When a user rows with one arm, the free hand holds a short fixed grip on the machine's frame. This part is the metal core of that grip. It stands square to the front face of a box tube that is 50 mm deep with 3 mm walls. A moulded rubber cover, 1.5 mm thick round the core and 15 mm thick at its closed end, is glued on afterwards. The finished grip reaches 140 mm from the tube and should measure 30 to 35 mm across. Allow 500 N from the hand, in any direction and as far out as the tip. 300 a year are needed.

I use a plain S235 round bar of 30, which makes 33 with the rubber. At the tube's face the worst load gives 500 × 140 = 70 N·m, or 26 MPa, so ordinary steel is ample.

The bar goes through a hole in the front wall and stops against the inside of the rear wall. A push along the grip is then carried by the rear wall as well as by the weld round the hole.

That sets the length: 47 inside the tube and 125 outside, 172 in all. The closed end of the rubber adds the last 15 of the reach.

The ends are sawn square and need no dome, because one is inside the tube and the other under thick rubber. The bar is powder coated with the frame, and the cover is glued on last.

The part in FreeCAD (millimetres):

```python
"""Core of the steadying grip. Z points out of the tube, from the end that rests on its rear wall; the tube's front face is at z = 47."""

import FreeCAD as App
import Part
from FreeCAD import Vector

THIN = 50
WALL = 3
BAR = 30
GRIP_END = 15
GRIP_OUT = 140
STEADYING_BAR = GRIP_OUT - GRIP_END + THIN - WALL

d = BAR
length = STEADYING_BAR

result = Part.makeCylinder(d / 2, length)
Part.show(result)
```
